- Side rail that joins the front and rear posts of a 290 kg cabinet. Two lie at the cabinet's foot and two under the lower chamber; one design for all four.
- The posts are 30 mm square, with 828 mm clear between them. Datum: the rail's middle.
- Outer face: a plastic side skin on M6 screws at -385, 0 and 385 mm.
- Top face, or underside on the upper pair: a floor plate or drip tray on M6 screws at -300 and 300 mm.
- Outer face of the lower pair: floor anchors on M8 bolts at -350 and 350 mm. Each holds down 420 N when the cabinet is pulled sideways. Tightening must not crush the rail.
- A caster wheel may push up with 1,420 N, up to 73 mm from the rail's end and up to 97 mm inboard of its axis (half the weight, on an uneven floor).
- Damp cleanroom; no rust or paint flakes.
- 240 a year.

One rail has to suit four places, so it carries every hole that any of them needs. It is 30 x 3 mm square tube in 304, sawn square to 828 mm and welded between the posts.

- **Skin, floor plate and tray:** five 9 mm holes take M6 blind rivet nuts, since the closed tube gives no access for loose nuts. Turned over, the two holes for the floor plate face down and carry the tray.
- **Anchors:** a 9 mm hole passes through both walls, and the outer wall is opened to 12.2 mm. A 12 mm sleeve goes in there and bears on the inner wall, so the M8 bolt clamps against the sleeve instead of pulling the walls together. On the upper pair these holes stay unused.
- **Bending at the caster:** 1,420 N x 73 mm = 104 N m. Over a section modulus of about 2,480 mm³ that is 42 MPa. The holes near it sit at mid-height of the side walls, where they cost little strength in bending.
- **Twist at the caster:** the wheel stands up to 97 mm inboard, and 1,420 N x 97 mm = 138 N m. If the rail took all of it, the shear would be 138 N m / (2 x 724 mm² x 3 mm) = 32 MPa, and about four times that at the edge of a hole. Bending and twist together make 69 MPa in the plain tube. Both 69 MPa and the roughly 130 MPa at a hole stay below the 205 MPa at which 304 yields.

The part in build123d (millimetres):

```python
"""Long rail, drawn upright: its length runs along Z from the middle, its outer face looks to +X, and its top face (the underside on the upper pair) to -Y."""

from build123d import *

DEPTH = 900
PANEL_T = 12
TUBE = 30
TUBE_WALL = 3
TUBE_R = 4
POST_Y = PANEL_T + TUBE / 2
REAR_Y = DEPTH - TUBE / 2
LONG_RAIL = REAR_Y - POST_Y - TUBE
LONG_RAIL_SIDE, LONG_RAIL_FACE = (-385, 0, 385), (-300, 300)
ANCHOR_ALONG = (-350, 350)  # from the middle of the rail
ANCHOR_SLEEVE_HOLE = 12.2
CLEAR = {3: 3.4, 4: 4.5, 5: 5.5, 6: 6.6, 8: 9}
RIVET_NUT, RIVET_NUT_HEAD = {4: (6, 11, 5.5), 5: (7, 13, 5.5), 6: (9, 15, 6)}, 0.5  # hole, length, and depth at which the thread starts


def face_at(origin, normal, x_dir=None):
    """A plane that looks along normal. Its x runs along X, or along Y on faces that look along X."""
    return Plane(origin, x_dir or ((0, 1, 0) if normal[0] else (1, 0, 0)), normal)


def outline(points, radius=0, plane=Plane.XY):
    with BuildSketch(plane) as sketch:
        area = sum(a[0] * b[1] - b[0] * a[1] for a, b in zip(points, points[1:] + points[:1]))
        Polygon(*(points if area > 0 else points[::-1]), align=None)
        if radius:
            fillet(sketch.vertices(), radius)
    return sketch.sketch


def half_section(points):
    """The section of a turned piece, as (radius, depth below its face)."""
    return outline([(r, -depth) for r, depth in points], plane=Plane.XZ)


def discs(spots, diameter, plane=Plane.XY):
    with BuildSketch(plane) as sketch:
        with Locations(*spots):
            Circle(diameter / 2)
    return sketch.sketch


def drill(spots, diameter, depth, plane=Plane.XY):
    extrude(discs(spots, diameter, plane), -depth, mode=Mode.SUBTRACT)


def square_tube(length, foot=0, top=0):
    """Frame tube along Z, its ends mitred toward +Y by the given angles."""
    with BuildPart() as tube:
        with BuildSketch(Plane.XY.offset(-TUBE)):
            RectangleRounded(TUBE, TUBE, TUBE_R)
            RectangleRounded(TUBE - 2 * TUBE_WALL, TUBE - 2 * TUBE_WALL, TUBE_R - TUBE_WALL, mode=Mode.SUBTRACT)
        extrude(amount=length + 2 * TUBE)
        split(bisect_by=Plane(Rot(-foot, 0, 0)), keep=Keep.TOP)
        split(bisect_by=Plane(Pos(0, 0, length) * Rot(-top, 0, 0)), keep=Keep.BOTTOM)
    return tube.part


def tube_face(normal, z):
    return face_at(Vector(normal) * TUBE / 2 + (0, 0, z), normal)


def rivet_nut_section(d, length):
    """The outside of a countersunk rivet nut, and so of its hole."""
    radius = RIVET_NUT[d][0] / 2
    return half_section([(0, 0), (radius + RIVET_NUT_HEAD, 0), (radius, RIVET_NUT_HEAD), (radius, length), (0, length)])


def rivet_nut_holes(normal, places, d=6, across=0):
    for z in places:
        face = Plane(tube_face(normal, z).location * Pos(across, 0))
        revolve(face * rivet_nut_section(d, TUBE_WALL), Axis(face.origin, face.z_dir), mode=Mode.SUBTRACT)


def make_side_rail(length, side_holes, face_holes):
    with BuildPart() as rail:
        with Locations((0, 0, -length / 2)):
            add(square_tube(length))
        rivet_nut_holes((1, 0, 0), side_holes)
        rivet_nut_holes((0, -1, 0), face_holes)
    return rail.part


with BuildPart() as rail:
    add(make_side_rail(LONG_RAIL, LONG_RAIL_SIDE, LONG_RAIL_FACE))
    for diameter, depth in ((CLEAR[8], TUBE), (ANCHOR_SLEEVE_HOLE, TUBE_WALL)):
        drill([(0, z) for z in ANCHOR_ALONG], diameter, depth, Plane.YZ.offset(TUBE / 2))

result = rail.part
```
